The hollow foot of an industrial arm is open underneath, and this part closes it against coolant and chips. It lies in a round recess 193 mm across and 2.85 mm deep, around a 168 mm opening, over a rubber ring that is 0.85 mm thick when squeezed. Twelve M4 threads stand in the recess on a 180 mm circle, the first at 15° and then every 30°. The pedestal's flat top lies 5 mm below the mouth of the recess, and nothing may touch it. The part carries no load but its seal and jets of water (IP65); 2,000 are needed a year.

The recess leaves 2.85 − 0.85 = 2 mm for the plate, so I use 2 mm aluminium 5052-H32, flush with the mouth. A plain disc needs no tool: it is laser cut and painted.

The diameter is 192 mm, which leaves 0.5 mm all round in the recess. Twelve 4.5 mm holes on the 180 mm circle clear the M4 screws. They lie midway across the sealing band, with 3.75 mm of band on each side of a hole. The screws are 47 mm apart along the circle, which keeps the thin plate pressed on its rubber.

M4 socket heads are 4 mm high, so they hang below the plate and still clear the pedestal by 1 mm. That is why the plate needs no countersinks.

The part in build123d (millimetres):

```python
"""Base plate."""

import math
from collections import namedtuple
from build123d import *

SHOULDER_Z = 400
SHOULDER_AHEAD = 25
LINK_L = 560
ARM_RISE = 25
FOREARM_L = 515
SHOULDER = Pos(-SHOULDER_AHEAD, 0, SHOULDER_Z)  # origin of the link arm
ELBOW = SHOULDER * Pos(0, 0, LINK_L)  # origin of the arm housing
WRIST = ELBOW * Pos(-FOREARM_L, 0, ARM_RISE)  # origin of wrist body and head
GAP = 1  # between links that turn on each other
STOCK = 1.5  # on cast faces that are machined
NEAR, FAR = -1, 1
FOOT_RELIEF = 5
BASE_H = 233
NECK_X, BOX_X = 140, 198  # joint and rear face of the connector box
SKIRT_Z = BASE_H + GAP
HUB_Y = 49
CHEEK_Y = HUB_Y + GAP
SADDLE_Z = 290
ARM_Y = 54
FORK_Y = ARM_Y + GAP
ELBOW_JOINT_Y = 102
TUBE_R = 56
TIP_R = 43
WRIST_JOINT_Y = 57
WRIST_COVER_END, WRIST_COVER_H = {NEAR: 139, FAR: 166}, 47
HEAD_FRONT = -54
WINDING_GAP = 2.5  # of air between the end windings and any metal
SPOT_DEEP = 1
CLEARANCE = {2: 2.4, 2.5: 2.9, 3: 3.4, 4: 4.5, 5: 5.5, 6: 6.6, 8: 9, 10: 11}
GASKET_GAP = 0.85
FOAM_GAP = 1
THICK_FOAM_GAP = 2
Reducer = namedtuple("Reducer", "size ratio rated peak od ft pcd n m nose outz outd opcd on om pilot depth shaft hollow grams")
REDUCER = {1: Reducer(40, 80, 268, 675, 175, 14, 158, 12, 6, 140, 30, 118, 72, 8, 10, 140, 26, 48, 46, (3580, 1070, 950)),
           2: Reducer(40, 120, 382, 802, 160, 16, 144, 10, 8, 127, 46, 109, 68, 8, 10, 110, 8, 19, 30, (2600, 1300, 1100)),
           3: Reducer(32, 80, 153, 395, 138, 12, 125, 12, 6, 113, 37, 96, 55, 8, 8, 90, 22, 14, 26, (1700, 880, 620)),
           4: Reducer(20, 80, 44, 96, 95, 8, 84, 12, 3, 74, 19, 62, 40, 8, 4, 74, 16, 28, 25, (580, 220, 100)),
           5: Reducer(20, 100, 28, 57, 70, 6, 64, 12, 3, 58, 14, 32, 27, 12, 3, 70, 0, 8, 22, (70, 30, 55)),
           6: Reducer(17, 80, 29, 56, 79, 12, 72, 8, 3, 64, 17, 55, 47, 8, 3, 62, 14, 10, 12, (390, 155, 75))}
GEAR_FLANGE_Z = 10
Module = namedtuple("Module", "stator stack overhang gap_d rotor torque od tie bearing bore brake brake_screw resolver socket grams")
MODULE = {1: Module(115, 30, 7, 84, 72, 5.2, 138, (5, 80, 6, 127), (50, 65, 7), 42, (104, 22, 5.5), (4, 30, 94), (80, 14), 51.5, (660, 410, 430, 950, 220)),
          4: Module(60, 20, 6, 44, 37, 0.9, 73, (3, 65, 4, 66.5), (30, 42, 7), 23, (60, 16, 0.6), (3, 25, 54), (47, 10), 26.5, (160, 72, 68, 190, 55)),
          6: Module(50, 14, 5, 32, 26, 0.42, 61, (2.5, 50, 4, 55.5), (12, 21, 5), 0, (42, 16, 0.4), (2.5, 22, 35), (28, 10), 20.5, (69, 43, 30, 130, 30))}
RESOLVER_FLANGE = 2
Socket = namedtuple("Socket", "thick wide long screws amps hole")
SOCKET = {1: Socket(13, 19, 18, 13, 23, 9), 4: Socket(16, 24, 10, 16, 5, 5), 6: Socket(16, 24, 10, 16, 5, 7)}
SOCKET_EAR, ARM_SOCKET_AT, ARM_SOCKET_X, HEAD_SOCKET_AT, TRAY_Y = 2.5, (2, 10), 48, (58, 0), 52
TRAY_WALL = 1.8
Servo = namedtuple("Servo", "watts torque brake side length pilot pcd m shaft end grams")
SERVO = {2: Servo(1200, 3.82, 4.5, 80, 129, 70, 90, 6, 19, 6, 3700), 3: Servo(600, 1.91, 2.2, 60, 126, 50, 70, 5, 14, 5, 2100), 5: Servo(150, 0.48, 0.5, 40, 95, 30, 46, 4, 8, 3, 720)}
A2_SHAFT_L, A2_HUB_WEB = 36, 4  # from the motor's face to its shaft's end, and from there to the head of the end screw
Belt = namedtuple("Belt", "pitch width teeth motor reducer back land tooth flange m y")
BELT = {3: Belt(5, 15, 90, 24, 30, 1.17, 0.57, 2.06, 1.5, 5, -79), 5: Belt(3, 9, 96, 26, 24, 0.8, 0.38, 1.15, 1.2, 3, -57.5)}
TUBE_SUPPORT = (50, 2, 3, 14)
TUBE_SUPPORT_PCD = 42
DECK_Z, A2_SEAT_Y, A3_SEAT_Y, A4_SEAT_X, A5_SEAT_Y, A6_SEAT_X = SKIRT_Z - REDUCER[1].outz, -31, -FORK_Y, -193, -33, -60
A2_OUT_Y, A3_OUT_Y, A5_OUT_Y = A2_SEAT_Y - REDUCER[2].outz, A3_SEAT_Y + REDUCER[3].outz, A5_SEAT_Y - REDUCER[5].outz
A4_OUT_X, A6_OUT_X = FOREARM_L + A4_SEAT_X - REDUCER[4].outz, A6_SEAT_X - REDUCER[6].outz
A2_WALL_Y = A2_SEAT_Y + 16
ADAPTER_T = 6
MOTOR_DECK_Y, MOTOR_PLATE_T = {3: -70, 5: -49}, {3: 4, 5: 3}
A3_BELT_LEAN = 5.5  # the motor lies behind the link's centre line
MOTOR_TURN = {2: 180, 3: -30, 5: 90}  # each servo's plugs look toward the harness
LINK_SPLIT_Y = 33
LINK_SPLIT_Z = 286
WRIST_SPLIT_Y = 27
FLOOR_Z = SKIRT_Z + 12
LID_T = 3
LID_SEAT_Z = SADDLE_Z + 0.5
LID_SCREWS = (50, 33)
SIDE_SCREWS = [(-37, 272), (41, 272)]
BASE_PLATE_D = 192
BASE_PLATE_T = 2
STOP_X = (112, 137)
STOP_Z = 213
STOP_SHOE = 18
WRIST_PAD = (208, TUBE_R + 3)
PAD_HOLES = [(0, -8), (0, 8)]
OUTLET = (188, 0)
OUTLET_Y = -58
OUTLET_T = 3
WRIST_WALL = 11
EAR_AT = [(y, z) for y in (-33, 33) for z in (-31, 31)]
CAP_SINK = 3.2
TOOL_DISC = 5
MOTOR_SOCKET = (36, 114)
EARTH = (36, 50)
LOCK_WASHER_T = 0.6  # under each earth screw
COLUMN_EARTH, COLUMN_EARTH_Z, SIDE_EARTH, SIDE_EARTH_Y = (41, 0), FLOOR_Z + 1, (-40, 312), 61  # the earth screws of the column and its side piece, each on a bare boss
BOARD, BOARD_T, BOARD_X, BOARD_Z, BOARD_INSET = (100, 44), 1.6, 184, 161, 4


def spot(axis, u, v, w):
    """The point (u, v) of a sketch across that axis, w along it."""
    return Vector(*{"x": (w, u, v), "y": (u, w, v), "z": (u, v, w)}[axis])


def polar(r, angle, at=(0, 0)):
    return at[0] + r * math.cos(math.radians(angle)), at[1] + r * math.sin(math.radians(angle))


def ring_of(pcd, n, start=0.0):
    return [polar(pcd / 2, start + k * 360 / n) for k in range(n)]


def axis_of(way):
    """"-Y" gives ("y", -1)."""
    return way[1].lower(), 1 if way[0] == "+" else -1


def facing(way, u, v, w):
    """A place at (u, v, w) whose z looks that way."""
    axis, sign = axis_of(way)
    return Location(Plane(spot(axis, u, v, w), x_dir=spot(axis, 1, 0, 0), z_dir=spot(axis, 0, 0, sign)))


def belt_span(n):
    """Centre distance at which the belt of axis n is taut."""
    b = BELT[n]
    free, step = b.pitch * (b.teeth - (b.motor + b.reducer) / 2), b.pitch * (b.reducer - b.motor) / math.pi
    return (free + math.sqrt(free ** 2 - 2 * step ** 2)) / 4


def pulley_length(n):
    return BELT[n].width + 1.3 + 2 * BELT[n].flange


def pulley_bore_depth(n):
    return pulley_length(n) - BELT[n].m - 3.5


def module_levels(n):
    """Rearward from the reducer: back of the front wall, stator's shoulder, housing's end, shield's back, brake's back and resolver's back."""
    m = MODULE[n]
    wall = -m.bearing[2] - 3
    shoulder = wall - m.overhang - WINDING_GAP
    end = shoulder - m.stack - m.overhang - WINDING_GAP - 2
    shield = end - m.bearing[2] - 2
    return wall, shoulder, end, shield, shield - m.brake[1], shield - m.brake[1] - m.resolver[1]


def flange_holes(n):
    r = REDUCER[n]
    holes = ring_of(r.pcd, r.n, 0 if n == 5 else 180 / r.n)
    return [p for p in holes if abs(p[1]) > 0.4 * r.pcd] if n == 5 else holes  # in the head only these have metal under them


def output_holes(n):
    return ring_of(REDUCER[n].opcd, REDUCER[n].on, 180 / REDUCER[n].on)


def about(centre, points):
    return [(centre[0] + u, centre[1] + v) for u, v in points]


def socket_holes(n, centre):
    return about(centre, [(0, s * SOCKET[n].screws) for s in (-1, 1)])


AXIS, A2_AT, A3_AT, A4_AT = (0, 0), (-SHOULDER_AHEAD, SHOULDER_Z), (0, LINK_L), (0, ARM_RISE)
MOTOR_AT = {3: polar(belt_span(3), A3_BELT_LEAN - 90, A3_AT), 5: (belt_span(5), 0)}
FLOOR = Location()
DRIVE = {1: Pos(0, 0, DECK_Z), 2: SHOULDER * facing("-Y", *AXIS, A2_SEAT_Y), 3: SHOULDER * facing("+Y", *A3_AT, A3_SEAT_Y),
         4: ELBOW * facing("-X", *A4_AT, A4_SEAT_X), 5: WRIST * facing("-Y", *AXIS, A5_SEAT_Y), 6: WRIST * facing("-X", *AXIS, A6_SEAT_X)}
BELT_FRAME = {3: SHOULDER, 5: WRIST}
BELT_AXIS = {3: A3_AT, 5: AXIS}
SERVO_FACE = {2: SHOULDER * facing("-Y", *AXIS, A2_WALL_Y + ADAPTER_T), **{n: BELT_FRAME[n] * facing("-Y", *MOTOR_AT[n], MOTOR_DECK_Y[n]) for n in BELT}}
MOTOR = {**{n: DRIVE[n] * Pos(0, 0, -REDUCER[n].depth) for n in MODULE},
         **{n: SERVO_FACE[n] * Rot(0, 0, MOTOR_TURN[n]) for n in SERVO}}
Screws = namedtuple("Screws", "m length way at seat face frame body washer", defaults=(None,))
ELBOW_RIM_Y = ELBOW_JOINT_Y + FOAM_GAP
WRIST_RIM_Y = WRIST_JOINT_Y + FOAM_GAP
LID_Z, OUTLET_PLATE_Y, HEAD_SOCKET_Y = LID_SEAT_Z + THICK_FOAM_GAP, OUTLET_Y - GASKET_GAP, TRAY_Y + TRAY_WALL
ELBOW_SCREWS = [(0, LINK_L + 57), (-56, 554), (57, 554), (-45, 484), (55, 484), (-36, 428), (54, 430)]
OUTLET_SCREWS = ring_of(44, 4, 45)
SHOULDER_PCD = 108
SHOULDER_SCREWS = {NEAR: [(about(A2_AT, ring_of(SHOULDER_PCD, 3, 90)), 110)], FAR: [([polar(54, 114, A2_AT)], 114), ([(-34, 288), (36, 290)], 92)]}  # points, and the y of their bosses
REAR_SCREWS = [([(0, 48)], 58), ([(0, -28)], 72)]  # points, and the x of their bosses
SIDES = {NEAR: "near", FAR: "far"}
OUT = {NEAR: "-Y", FAR: "+Y"}
SCREWS = {
    "base plate": Screws(4, 10, "-Z", ring_of(180, 12, 15), FOOT_RELIEF, FOOT_RELIEF + BASE_PLATE_T + GASKET_GAP, FLOOR, "base"),
    "box": Screws(5, 60, "+X", [(s * y, z) for s in (-1, 1) for y, z in ((66, 193), (81, 96), (53, 28))], BOX_X - 7, NECK_X, FLOOR, "base"),
    "board": Screws(3, 8, "-X", [(s * (BOARD[0] / 2 - BOARD_INSET), BOARD_Z + t * (BOARD[1] / 2 - BOARD_INSET)) for s in (-1, 1) for t in (-1, 1)], BOARD_X - BOARD_T, BOARD_X, FLOOR, "base"),
    "motor socket": Screws(3, 8, "+X", about(MOTOR_SOCKET, [(y, z) for y in (-27, 27) for z in (-27, 27)]), BOX_X + 4, BOX_X, FLOOR, "base"),
    "earth": Screws(5, 8, "-X", [EARTH], BOARD_X - 1 - LOCK_WASHER_T, BOARD_X, FLOOR, "base"),
    "stop": Screws(6, 20, "+Z", [(sum(STOP_X) / 2, y) for y in (-32, 32)], STOP_Z + STOP_SHOE - 7, STOP_Z, FLOOR, "base"),
    "flange 1": Screws(6, 25, "+Z", flange_holes(1), DECK_Z + REDUCER[1].ft, DECK_Z, FLOOR, "base"),
    "output 1": Screws(10, 25, "+Z", output_holes(1), FLOOR_Z - SPOT_DEEP, SKIRT_Z, FLOOR, "column"),
    "column earth": Screws(5, 8, "+Z", [COLUMN_EARTH], COLUMN_EARTH_Z + 1 + LOCK_WASHER_T, COLUMN_EARTH_Z, FLOOR, "column"),
    "side earth": Screws(5, 8, "+Y", [SIDE_EARTH], SIDE_EARTH_Y + 1 + LOCK_WASHER_T, SIDE_EARTH_Y, FLOOR, "column"),
    "lid": Screws(4, 12, "+Z", [(u * LID_SCREWS[0], v * LID_SCREWS[1]) for u in (-1, 1) for v in (-1, 1)], LID_Z + LID_T, LID_SEAT_Z, FLOOR, "column"),
    "column side": Screws(10, 25, "+Y", SIDE_SCREWS, CHEEK_Y + 9 - SPOT_DEEP, CHEEK_Y, FLOOR, "column", "ISO7092 M10"),
    "output 2": Screws(10, 25, "-Y", about(A2_AT, output_holes(2)), A2_OUT_Y - 12 + SPOT_DEEP, A2_OUT_Y, FLOOR, "column", "ISO7089 M10"),
    "flange 2": Screws(8, 30, "-Y", flange_holes(2), A2_SEAT_Y - REDUCER[2].ft, A2_SEAT_Y, SHOULDER, "link arm"),
    "adapter": Screws(6, 16, "+Y", ring_of(120, 4, 45), A2_WALL_Y + ADAPTER_T, A2_WALL_Y, SHOULDER, "link arm"),
    "motor 2": Screws(6, 20, "-Z", ring_of(SERVO[2].pcd, 4, 45), -SERVO[2].side / 8, 0, MOTOR[2], "link arm"),
    "input 2": Screws(SERVO[2].end, 16, "+Z", [AXIS], A2_SHAFT_L + A2_HUB_WEB, A2_SHAFT_L, MOTOR[2], "rotor 2"),
    "flange 3": Screws(6, 22, "+Y", about(A3_AT, flange_holes(3)), A3_SEAT_Y + REDUCER[3].ft, A3_SEAT_Y, SHOULDER, "link arm"),
    "motor 3": Screws(5, 10, "+Z", ring_of(SERVO[3].pcd, 4, 45), MOTOR_PLATE_T[3], 0, MOTOR[3], "link arm"),
    "plate 3": Screws(5, 12, "-Y", [(x, z) for x in (-2, 21) for z in (456, 476)], MOTOR_DECK_Y[3] - MOTOR_PLATE_T[3], MOTOR_DECK_Y[3], SHOULDER, "link arm", "ISO7089 M5"),
    "link side": Screws(6, 20, "+Y", [(-14, LINK_SPLIT_Z + 11), (50, LINK_SPLIT_Z + 11), (44, 330), (48, 384)], LINK_SPLIT_Y + 8, LINK_SPLIT_Y, SHOULDER, "link arm"),
    "output 3": Screws(8, 20, "+Y", output_holes(3), A3_OUT_Y + 10 - SPOT_DEEP, A3_OUT_Y, ELBOW, "arm housing", "ISO7089 M8"),
    "flange 4": Screws(3, 14, "-X", about(A4_AT, flange_holes(4)), A4_SEAT_X - REDUCER[4].ft, A4_SEAT_X, ELBOW, "arm housing"),
    "output 4": Screws(4, 16, "-X", output_holes(4), A4_OUT_X - WRIST_WALL + STOCK, A4_OUT_X, WRIST, "wrist"),
    "wrist side": Screws(4, 16, "+Y", [(x, s * z) for x, z in ((273, 42), (207, 42), (118, 33)) for s in (-1, 1)], WRIST_SPLIT_Y + 8, WRIST_SPLIT_Y, WRIST, "wrist"),
    "wrist seam": Screws(3, 14, "+Y", [(129, s * 52) for s in (-1, 1)], WRIST_SPLIT_Y + 8, WRIST_SPLIT_Y, WRIST, "wrist"),
    "motor 5": Screws(4, 8, "+Z", ring_of(SERVO[5].pcd, 4, 45), MOTOR_PLATE_T[5], 0, MOTOR[5], "wrist"),
    "plate 5": Screws(3, 8, "-Y", [(x, z) for x in (90, 102) for z in (-29, 29)], MOTOR_DECK_Y[5] - MOTOR_PLATE_T[5], MOTOR_DECK_Y[5], WRIST, "wrist", "ISO7089 M3"),
    "output 5": Screws(3, 12, "-Y", output_holes(5), 3 - WRIST_JOINT_Y, A5_OUT_Y, WRIST, "wrist"),
    "outlet": Screws(3, 8, "-Y", about(OUTLET, OUTLET_SCREWS), OUTLET_PLATE_Y - OUTLET_T, OUTLET_Y, WRIST, "wrist"),
    "flange 5": Screws(3, 16, "-Y", flange_holes(5), A5_SEAT_Y - GEAR_FLANGE_Z, A5_SEAT_Y, WRIST, "head"),
    "ears": Screws(3, 12, "-X", EAR_AT, A6_SEAT_X, HEAD_FRONT, WRIST, "head"),
    "flange 6": Screws(3, 20, "+X", flange_holes(6), HEAD_FRONT - CAP_SINK, A6_SEAT_X - REDUCER[6].ft, WRIST, "head"),
    "output 6": Screws(3, 6, "-X", output_holes(6), A6_OUT_X - TOOL_DISC + 3, A6_OUT_X, WRIST, "flange"),
    "socket 1": Screws(3, 8, "-Z", socket_holes(1, (MODULE[1].socket + 1, 0)), module_levels(1)[3] - SOCKET_EAR, module_levels(1)[3], MOTOR[1], "base"),
    "socket 4": Screws(3, 8, "+X", socket_holes(4, ARM_SOCKET_AT), ARM_SOCKET_X + SOCKET_EAR, ARM_SOCKET_X, ELBOW, "arm housing"),
    "socket 6": Screws(3, 12, "+Y", socket_holes(6, HEAD_SOCKET_AT), HEAD_SOCKET_Y + SOCKET_EAR, TRAY_Y, WRIST, "wrist"),
    "tube support": Screws(2.5, 8, "-Z", ring_of(TUBE_SUPPORT_PCD, 3), module_levels(4)[5] - TUBE_SUPPORT[2], module_levels(4)[5], MOTOR[4], "arm housing"),
    "wrist pad": Screws(4, 6, "+Z", about((WRIST_PAD[0], 0), PAD_HOLES), WRIST_PAD[1], WRIST_PAD[1], WRIST, "wrist"),
}
for n, body in ((1, "base"), (4, "arm housing"), (6, "head")):
    (m, length, count, pcd), (*_, shield, brake, _) = MODULE[n].tie, module_levels(n)
    SCREWS[f"tie {n}"] = Screws(m, length, "-Z", ring_of(pcd, count, 180 / count), shield, 0, MOTOR[n], body)
    m, length, pcd = MODULE[n].brake_screw
    SCREWS[f"brake {n}"] = Screws(m, length, "-Z", ring_of(pcd, 3, 60), brake - RESOLVER_FLANGE, shield, MOTOR[n], body)
for n, b in BELT.items():
    for part, at, body in (("motor", MOTOR_AT[n], f"rotor {n}"), ("reducer", BELT_AXIS[n], f"input {n}")):
        end = b.y - pulley_bore_depth(n)
        SCREWS[f"{part} pulley {n}"] = Screws(b.m, 2 * b.m + 2, "-Y", [at], end - 3, end, BELT_FRAME[n], body)
for side, name in SIDES.items():
    end = WRIST_COVER_END[side] - 17
    points = [(-TIP_R + 5.5, 0), *[(x, s * z) for x, z in ((18, TIP_R - 6), ((end + 18) / 2, TIP_R - 4), (end, WRIST_COVER_H - 7)) for s in (-1, 1)]]
    SCREWS[f"{name} elbow cover"] = Screws(4, 12, OUT[side], ELBOW_SCREWS, side * (ELBOW_RIM_Y + 3), side * ELBOW_JOINT_Y, SHOULDER, "link arm")
    SCREWS[f"{name} wrist cover"] = Screws(3, 8, OUT[side], points, side * (WRIST_RIM_Y + 2.5), side * WRIST_JOINT_Y, WRIST, "wrist")
    for k, (points, y) in enumerate(SHOULDER_SCREWS[side]):
        SCREWS[f"{name} shoulder cover {k}"] = Screws(4, 10, OUT[side], points, side * (y + 3), side * y, FLOOR, "column", "NYLON M4")
for k, (points, x) in enumerate(REAR_SCREWS):
    SCREWS[f"rear cover {k}"] = Screws(4, 10, "+X", points, x + 3, x, ELBOW, "arm housing", "NYLON M4")

with BuildPart() as plate:
    with BuildSketch():
        Circle(BASE_PLATE_D / 2)
        with Locations(SCREWS["base plate"].at):
            Circle(CLEARANCE[4] / 2, mode=Mode.SUBTRACT)
    extrude(amount=BASE_PLATE_T)

result = plate.part
```
